In a servo motor for a 100 V drive, each of twelve coils is wound on its own steel tooth, and this piece insulates one side of a coil from the iron and from the next coil. The tooth is 2.8 mm wide and 37 mm long, its slot runs from 11.3 to 15.4 mm from the motor's axis with 0.25 mm corner radii, and the slot's middle line lies 15° from the tooth's; the coil stays 0.24 mm short of that line, end insulators stand at both ends of the tooth, and the piece must leave the slot open while 0.4 mm wire is wound. The winding reaches about 117 °C and is later potted in epoxy; 1.2 million are needed a year.

Every tenth of a millimetre here is taken from the copper, so the liner is PET film 0.1 mm thick, good for 130 °C. It is cut flat on a steel-rule die and folded hot, which is cheap at 1.2 million a year.

The folded shape follows the tip, the tooth's flank and the yoke, with outside corners of 0.25 mm to match the iron. Two flaps stand open during winding and are then folded over the coil. They overlap by 1.6 mm, and from the outer flap's edge it is another 2 mm to the tooth's tip, so a leak across the slot must creep more than 3 mm. Two flaps with 0.02 mm of play each fill the 0.24 mm beside the coil.

The liner is 38.6 mm long, 0.8 mm beyond the stack at each end, so the wire does not meet a bare steel edge where it turns.

The part in CadQuery (millimetres):

```python
"""Slot liner. Wraps one side of a coil; its flaps stand open while the tooth is wound, and are then folded over each other."""

import math
import cadquery as cq

SHEET_T = 0.5
SHEETS = 74
STACK_L = SHEETS * SHEET_T
TEETH = 12
SLOT_PITCH = 360 / TEETH
SLOT_SLOPE = math.tan(math.radians(SLOT_PITCH / 2))
TOOTH_W = 2.8
TIP_AT = 11.3  # along a tooth: the back of its tip
YOKE_AT = 15.4  # and its root
SLOT_R = 0.25
LINER_T = 0.1
LINER_OVER = 0.8  # beyond each end of the stack
FLAP_PLAY = 0.02
FLAP_LAP = 1.6  # of a liner's two flaps over the coil: 3 mm of creepage from wire to iron


def beside_slot(at, gap):
    """In a tooth's coordinates: the point at that place along it which lies gap short of the slot's middle."""
    return cq.Vector(at, at * SLOT_SLOPE - gap / math.cos(math.radians(SLOT_PITCH / 2)), 0)


def liner_path(inset):
    """Along the inner flap, the tip, the tooth's flank, the yoke and the outer flap."""
    tip, flank, yoke = TIP_AT + inset, TOOTH_W / 2 + inset, YOKE_AT - inset
    outer, inner = FLAP_PLAY + inset, 2 * FLAP_PLAY + LINER_T + inset
    end, shift = YOKE_AT - 2 * SLOT_R, inset * math.sin(math.radians(SLOT_PITCH / 2))
    return [
        beside_slot(end + shift, inner),
        beside_slot(tip, inner),
        cq.Vector(tip, flank, 0),
        cq.Vector(yoke, flank, 0),
        beside_slot(yoke, outer),
        beside_slot(end - FLAP_LAP + shift, outer),
    ]


outer, inner = liner_path(0), liner_path(LINER_T)
profile = cq.Wire.assembleEdges(
    [
        *cq.Wire.makePolygon(outer).fillet(SLOT_R).Edges(),
        cq.Edge.makeLine(outer[-1], inner[-1]),
        *cq.Wire.makePolygon(inner).fillet(SLOT_R - LINER_T).Edges(),
        cq.Edge.makeLine(inner[0], outer[0]),
    ]
)
liner = cq.Workplane("XY").add(profile).toPending().extrude(STACK_L + 2 * LINER_OVER)

result = liner
```
